Two parallel shafts in a robot's hand, 120 mm apart, must turn the same way at the same speed. Each has a gear of module 2 with 24 teeth, 20° pressure angle. Design the idler that sits midway between them.

Datum is the hand's machined face. The neighbouring gears have their teeth from 3 to 17 mm above it. The idler turns on a fixed pin through one ball bearing of 20 × 42 × 12 mm, which lies from 4 to 16 mm. The cover leaves a radius of 42 mm round the pin, and 24 mm of height.

Each shaft carries up to 44 N m, in both directions. The idler runs at up to 840 rpm in grease. Its flanks are not ground after hardening. Quantity: 800 a year.

Each mesh has a centre distance of 60 mm, so with 24 teeth on one side the idler gets 36. It is 76 mm over the tips and clears the cover by 4 mm.

At 44 N m on a 24 mm pitch radius, each neighbour pushes with 1.83 kN. On an idler in line the two forces add, so the bearing carries 3.7 kN at peak, within the static rating of about 5 kN for this size. The teeth are bent both ways in every turn, at about 170 MPa, which case-hardened 16MnCr5 stands.

The gear is a plain ring of 14 mm, as wide as its neighbours. Between tooth roots and bearing there are 12.5 mm of solid steel, so no web or hub is needed. The bearing's seat is ground 0.01 mm tight, because the outer ring turns with the gear. A lip 1 mm thick, left at one end with a 37 mm bore, gives the ring a stop and stays clear of the hand's face. The teeth are cut 0.08 mm thin to allow for the quench.

CAD program (build123d, mm):

```python
"""Idler gear, turning about z. The hand's machined face lies at z = 84, and the cover toward +z."""

from math import acos, atan2, cos, pi, radians, sin, tan
from types import SimpleNamespace as Sizes
from build123d import *

PX = (1, 0, 0)
PY = (0, 1, 0)
PZ = (0, 0, 1)
ORIGIN = (0, 0, 0)


def on(at, way=PZ, spin=0):
    """The plane at a point, facing one way, and turned by spin about it."""
    normal = Vector(way).normalized()
    across = Vector(PY if abs(normal.X) > 0.99 else PX)
    across = (across - normal * across.dot(normal)).rotate(Axis(ORIGIN, normal), spin)
    return Plane(at, x_dir=across, z_dir=normal)


def evenly(count, first=0):
    return [first + 360 / count * k for k in range(count)]


N6 = 0.01
SPUR = Sizes(module=2, centres=96, width=14, backlash=0.1)
TRAIN = Sizes(module=2, gear=24, idler=36, from_=87, width=14, hub=31, backlash=0.08)
SLEEVE = Sizes(from_=36, to=84, collar=62, thick=3, pcd=68, grip=20)
IDLER_PIN = Sizes(head=26, spacer=4, spigot=12, length=4, screw_seat=97)


def arcs(corners):
    """A polygon's corners (u, v, radius), anticlockwise, as the circles (u, v, signed radius) that round them."""
    points, circles = [Vector(c[0], c[1]) for c in corners], []
    for k, corner in enumerate(corners):
        r = corner[2] if len(corner) > 2 else 0
        back, on_ = (points[k - 1] - points[k]).normalized(), (points[(k + 1) % len(points)] - points[k]).normalized()
        centre = points[k] + (back + on_).normalized() * (r / sin(acos(back.dot(on_)) / 2)) if r else points[k]
        circles.append((centre.X, centre.Y, r if on_.cross(back).Z > 0 else -r))
    return circles


def outline(circles, inset=0):
    """The face inside a taut line laid anticlockwise round circles (u, v, radius); a negative radius is a hollow."""
    circles = [(Vector(u, v), r - inset if r else 0) for u, v, r in circles]
    if len(circles) == 1:
        return Face(Wire.make_circle(circles[0][1], Plane(circles[0][0])))
    normals = []
    for (a, ra), (b, rb) in zip(circles, circles[1:] + circles[:1]):
        normals.append(atan2((b - a).Y, (b - a).X) - acos((ra - rb) / (b - a).length))
    point = lambda k, angle: circles[k % len(circles)][0] + Vector(cos(angle), sin(angle)) * circles[k % len(circles)][1]
    edges = []
    for k, (_, r) in enumerate(circles):
        start, end = normals[k - 1], normals[k]
        turn = (end - start) % (2 * pi) if r > 0 else -((start - end) % (2 * pi))
        if r:
            edges.append(Edge.make_three_point_arc(point(k, start), point(k, start + turn / 2), point(k, end)))
        edges.append(Edge.make_line(point(k, end), point(k + 1, end)))
    return Face(Wire(edges))


def turned(profile, at=ORIGIN, way=PZ, mode=Mode.ADD):
    """Revolves a profile of (radius, height, corner radius) about an axis."""
    circles = arcs(profile)
    return revolve(on(at, way) * (Plane.XZ * outline(circles)), Axis(at, way), mode=mode)


def stepped(*steps, bore=0):
    """The profile of a shaft or ring from its steps (diameter, from, to), with a plain or stepped bore."""
    inner = bore if isinstance(bore, list) else [(bore, steps[0][1], steps[-1][2])]
    return [(d / 2, z) for d, *ends in steps for z in ends] + [(d / 2, z) for d, *ends in inner for z in ends][::-1]


def eased(profile, size=0.5):
    """The same profile with a lead-in chamfer on the corners of both end faces."""
    ends, out = (min(z for _, z in profile), max(z for _, z in profile)), []
    for k, (r, z) in enumerate(profile):
        sides = [Vector(profile[(k + step) % len(profile)]) - Vector(r, z) for step in (-1, 1)]
        if r and z in ends and min(side.length for side in sides) > 2.2 * size:
            out += [(r + size * side.normalized().X, z + size * side.normalized().Y) for side in sides]
        else:
            out.append((r, z))
    return out


def tip(module, teeth):
    return module * (teeth + 2)


def gap_flank(module, teeth, backlash, radii):
    """Points on one involute flank, 20 degrees, of a gap that lies on +x."""
    pitch = module * teeth / 2
    base = pitch * cos(radians(20))
    involute = lambda r: tan(acos(min(base / r, 1))) - acos(min(base / r, 1))
    half_gaps = [pi / 2 / teeth + backlash / 2 / pitch + involute(r) - involute(pitch) for r in radii]
    return [(r * cos(a), r * sin(a)) for r, a in zip(radii, half_gaps)]


def spur_teeth(module, teeth, low, high, backlash=SPUR.backlash):
    """Cuts involute gaps into a blank; a tooth stands on +x."""
    pitch = module * teeth / 2
    root, top = pitch - 1.25 * module, pitch + 1.15 * module
    foot = max(pitch * cos(radians(20)), root)
    flank = gap_flank(module, teeth, backlash, (root, foot, (foot + top) / 2 - module / 8, top))
    left, right = ([(x, side * y, low) for x, y in flank] for side in (1, -1))
    edges = [Edge.make_line(left[k], right[k]) for k in (0, 3)]
    for side in (left, right):
        edges += [Edge.make_three_point_arc(*side[1:])] + ([Edge.make_line(*side[:2])] if foot > root else [])
    gap = Solid.extrude(Face(Wire(edges)), (0, 0, high - low))
    add([gap.rotate(Axis.Z, a) for a in evenly(teeth, 180 / teeth)], mode=Mode.SUBTRACT)


TRAIN_TO = TRAIN.from_ + TRAIN.width
IDLER_FROM = SLEEVE.to + IDLER_PIN.spacer
IDLER_PROFILE = eased(stepped((tip(TRAIN.module, TRAIN.idler), TRAIN.from_, TRAIN_TO), bore=[(37, TRAIN.from_, IDLER_FROM), (42 - N6, IDLER_FROM, TRAIN_TO)]), 0.3)

with BuildPart() as gear:
    turned(IDLER_PROFILE)
    spur_teeth(TRAIN.module, TRAIN.idler, TRAIN.from_, TRAIN_TO, TRAIN.backlash)

result = gear.part
```
